The front cover of a freezer's base is a folded steel sheet, open above and below. This part closes it near the bottom and holds it to the frame.

Measure x from the middle, y back from the cover's face, z from the ground, in mm.

- Inside, the cover is 847 wide, its front is at y 0.8 and its two front corners have a radius of 39.2. Its lower edge is at z 75.
- An air filter, 424 × 6 and 170 g, stands on this part with its lower edge at z 93.8.
- Two frame posts have their front faces at y 68. Each has a 4.5 hole at x ±393.5, z 155, for an M4 screw driven from behind. Nobody can hold a nut in front.
- The deck's underside is at z 108 and its front face at y 70.5. Fingers must not get in between deck and cover.
- Floor-cleaning water splashes it.
- 400 a year.

The cover is coated steel, so this is the same: 0.8 mm DC01, laser cut, folded, welded into the cover and powder coated with it.

The plate follows the cover's inside, with the same 39.2 mm corners. Its underside is at z 93, so the filter stands at the right height and the plate is hidden 18 mm above the cover's lower edge. A 14 mm flange along the straight front gives a face to weld.

At the back, two tabs, 46 mm wide, rise 74 mm and lie on the posts. Each has a 6 mm hole at z 155 that centres an M4 weld nut, so the screws can be driven from behind alone.

Between the tabs a lip rises to z 108. It closes the gap under the deck's front and leaves only 2.5 mm to the deck's face, too little for a finger.

The part in FreeCAD (millimetres):

```python
"""Cover cap. Here z counts from the plate's underside, which is 93 above the ground; x and y are the brief's."""

import math

import FreeCAD as App
import Part
from FreeCAD import Vector

W = 850
T = 0.8
FRONT = 68
COVER_R = 40
FRAME_X = W / 2 - 1.5
DECK_Z = 108
CAP_Z = 93
CAP_TAB = 62
TAB_HOLE = 30
TAB_W = 46
NUT_HOLE_4 = 6
BOTH = (-1, 1)


def bent(edge, face, height, t, length):
    """Sheet of thickness t, flat from y = edge, then bent up with its outside at y = face. Inside radius t."""
    way = 1 if face > edge else -1
    inside, bend = face - way * t, face - way * 2 * t
    x = -length / 2
    k = math.sqrt(0.5)

    def line(y1, z1, y2, z2):
        return Part.LineSegment(Vector(x, y1, z1), Vector(x, y2, z2)).toShape()

    def arc(r):
        return Part.Arc(
            Vector(x, bend, 2 * t - r),
            Vector(x, bend + way * r * k, 2 * t - r * k),
            Vector(x, bend + way * r, 2 * t),
        ).toShape()

    profile = Part.Wire([
        line(edge, 0, bend, 0),
        arc(2 * t),
        line(face, 2 * t, face, height),
        line(face, height, inside, height),
        line(inside, height, inside, 2 * t),
        arc(t),
        line(bend, t, edge, t),
        line(edge, t, edge, 0),
    ])
    return Part.Face(profile).extrude(Vector(length, 0, 0))


def nose(w, front, back, r, t):
    """A plate with two round front corners."""
    plate = Part.makeBox(w, back - front, t, Vector(-w / 2, front, 0))
    corners = [
        e for e in plate.Edges
        if abs(e.CenterOfMass.y - front) < 0.01 and abs(e.CenterOfMass.z - t / 2) < 0.01
    ]
    return plate.makeFillet(r, corners)


def cap_with_tabs():
    """Closes the front cover; its two tabs are screwed to the posts."""
    cap = nose(2 * FRAME_X, 3 * T, FRONT - 2 * T, COVER_R - T, T)
    cap = cap.fuse(bent(10, T, 14, T, 2 * (FRAME_X - COVER_R)))
    tab = bent(FRONT - 10, FRONT, CAP_TAB + 12, T, TAB_W)
    for s in BOTH:
        cap = cap.fuse(tab.translated(Vector(s * (FRAME_X - TAB_HOLE), 0, 0)))
    for s in BOTH:
        cap = cap.cut(Part.makeCylinder(
            NUT_HOLE_4 / 2, 16, Vector(s * (FRAME_X - TAB_HOLE), FRONT - 8, CAP_TAB), Vector(0, 1, 0)
        ))
    return cap


result = cap_with_tabs().fuse(
    bent(FRONT - 10, FRONT, DECK_Z - CAP_Z, T, 2 * (FRAME_X - TAB_HOLE))  # a lip that keeps fingers out
).removeSplitter()
Part.show(result)
```
